- Thumb control on the barrel of a grinder; it moves a rod that works the mains switch.
- Travel: 5 mm along the barrel, stopped at both ends by the slot.
- Barrel: wall about 2.4 mm thick, with a slot 4.4 mm wide and 17 mm long. Dust must not find the slot open at either end of the travel.
- Rod: inside the wall, 8 mm wide and 2 mm thick, its far face 5.4 mm below the seat of this part. It can be pierced to suit.
- Behind the rod: the motor's stator, 1.4 mm from the rod's far face. It goes in after this part is fitted.
- The rod is in place first; this part is fitted from outside, by hand, with no screw.
- Gloved thumbs, metal dust.
- 4,000 a year.

The slot sets most of the sizes. Two legs, 12 mm over their outer faces, run in its 17 mm length and stop the slider after 5 mm. The thumb piece is 25 mm long, so it still laps the slot by 1.5 mm at either end of the travel.

A solid peg between the legs, 3 x 4 mm, pushes the rod, so the thin legs don't carry the switching force. The legs hold the slider on and stop it at the slot's ends. Each is 1.2 mm thick and ends in a 0.5 mm barb that snaps under the rod. The barb's tip reaches 1.05 mm past the rod, which leaves 0.35 mm to the stator. Pushing through bends a leg to about 3 % strain. Glass-filled nylon could crack at that, so I use plain PA6.

Five cross ribs give a gloved thumb its grip. Ribs, peg and barbs all show in the side view, so the mould parts along the slider's middle and needs no slides.

The part in CadQuery (millimetres):

```python
"""Switch slider. A ribbed thumb piece; its peg drives the rod, and two barbed legs snap through it.

The origin is on the motor's axis: y points out through the slot, z forward along the barrel, and the slider's seat is at y = 28.3.
"""

import math

import cadquery as cq

SLIDER_Z = -94
SLIDER_Y = 28.3
SLIDER_L = 25
SLIDER_W = 12
SLIDER_LEGS = 12
PEG_W = 4
ROD_Y = (22.9, 17)

end, leg, under = SLIDER_L / 2, SLIDER_LEGS / 2, ROD_Y[0] - 0.05 - SLIDER_Y
side = cq.Plane(origin=(0, SLIDER_Y, SLIDER_Z), xDir=(0, 0, 1), normal=(-1, 0, 0))

# Thumb piece: the ribbed profile narrows by 1 degree towards both sides
rib_top = 1.2 - 0.9 / math.tan(math.radians(55))
ribs = []
for x in (8, 4, 0, -4, -8):
    ribs += [(x + 1.2, 2), (x + rib_top, 2.9), (x - rib_top, 2.9), (x - 1.2, 2)]
outline = [(-end, 0), (end, 0), (end, 1.2), (end - 2, 2), *ribs, (2 - end, 2), (-end, 1.2)]

middle = cq.Workplane(side).polyline(outline).close().val()
inset = SLIDER_W / 2 * math.tan(math.radians(1))
outer = middle.offset2D(-inset, "intersection")[0].translate(cq.Vector(-SLIDER_W / 2, 0, 0))
thumb = cq.Workplane(obj=cq.Solid.makeLoft([middle, outer])).mirror("YZ", union=True)

# Barbed legs
legs = (
    cq.Workplane(side)
    .polyline([
        (leg, 1), (leg - 1.2, 1), (leg - 1.2, under),
        (leg - 1.7, under), (leg - 0.9, under - 1), (leg, under - 1),
    ])
    .close()
    .extrude(PEG_W / 2, both=True)
    .mirror("XY", (0, 0, SLIDER_Z), union=True)
)

# Peg
peg = (
    cq.Workplane(side)
    .center(0, (1 + under) / 2)
    .rect(3, 1 - under)
    .extrude(PEG_W / 2, both=True)
)

result = thumb.union(legs).union(peg)
```
